Two temperature probes with 6 mm stems are fitted in an ultra-low freezer after its rigid foam has set, so each needs a clear passage kept open through the foam. One passage runs from the inner face of the chamber's steel liner to the outer face of the chest's wall, 111 mm away, through 10.4 mm holes in both sheets; the other runs from the face of a heat exchanger to the surface of its own foam block, also 111 mm away. The cold end may be at -86 °C and the outer end near 30 °C, the loads are the rising foam and the probe being pushed in, and 800 are needed a year.

Both passages are 111 mm long, so one part serves both places. It is a polycarbonate tube, 10 mm outside and 6.2 mm inside, sawn to 116 mm. It starts flush with the cold face and stands 5 mm proud at the outer end.

The bore leaves 0.1 mm round the probe's stem, enough to slide it in and seal it there. The outside has 0.2 mm of play all round in the 10.4 mm holes, so the tube can be pushed through both sheets before foaming. Its 1.9 mm wall keeps the foam from pressing in at the side, but both ends are open. Before foaming, a bead of neutral-cure silicone round the outside must close the gap at each sheet, and must fix and seal the tube's cold end to the heat exchanger, where no hole holds it.

Polycarbonate leads almost no heat along the tube: 0.2 x 48 x 10⁻⁶ x 116 / 0.111 = 0.01 W. Copper of the same section would carry about 20 W and warm the place that the probe is meant to measure. The ends are plain saw cuts, as nothing screws or snaps on to them.

The part in FreeCAD (millimetres):

```python
"""Probe sleeve. z = 0 is its outer end, 5 mm proud of the wall or foam block; its cold end is at z = -116."""

import FreeCAD as App
import Part
from FreeCAD import Vector

CHEST = 1530
CHAMBER_L = 1308
WALL = (CHEST - CHAMBER_L) / 2
PROBE_SLEEVE = 10

d = PROBE_SLEEVE
bore = 6.2
start = -WALL - 5
end = 0

sleeve = Part.makeCylinder(d / 2, end - start, Vector(0, 0, start))
result = sleeve.cut(Part.makeCylinder(bore / 2, end - start, Vector(0, 0, start)))

Part.show(result)
```
